A rubber-tracked mower rolls on six road wheels, each made of a 56 mm hub with two of these discs, one either side of the track's guide horns. From the track's centre plane the horns reach 31 mm to each side and the disc's outer face sits at 65 mm, while the track's inner face runs 88 mm from the axle. One wheel may carry 2.2 kN, shared by its two discs, in grit and water, and 2,400 discs are needed a year.

The disc needs a wide, smooth rim for the rubber and a stiff web down to the hub. A flat plate would press a narrow line into the track.

I spin it from a round blank of 3 mm DC01, a soft steel that flows over the former. At 2,400 a year a former pays and a set of press tools doesn't.

The rim is 176 mm across and 30 mm wide, turned in towards the horns, so its edge ends 35 mm from the centre plane and clears them by 4 mm. The corner has a 7 mm inside radius, which leaves a round shoulder against the rubber. The 56.2 mm bore slides over the hub for welding, and the finished wheel is zinc plated.

The part in CadQuery (millimetres):

```python
"""Wheel dish, about its axle on Z. The outer face lies on z = 0, 65 mm from the track's centre plane, and the rim rises toward that plane."""

import cadquery as cq

WHEEL_R = 88
DISH_T = 3
DISH_DEPTH = 30
DISH_CORNER = 7
HUB_D = 56

bore_r = HUB_D / 2 + 0.1
bend_r = DISH_CORNER + DISH_T

result = (
    cq.Workplane("XZ")
    .moveTo(bore_r, 0)
    .lineTo(WHEEL_R - bend_r, 0)
    .tangentArcPoint((WHEEL_R, bend_r), relative=False)
    .lineTo(WHEEL_R, DISH_DEPTH)
    .lineTo(WHEEL_R - DISH_T, DISH_DEPTH)
    .lineTo(WHEEL_R - DISH_T, bend_r)
    .tangentArcPoint((WHEEL_R - bend_r, DISH_T), relative=False)
    .lineTo(bore_r, DISH_T)
    .close()
    .revolve(360, (0, 0, 0), (0, 1, 0))
)
```
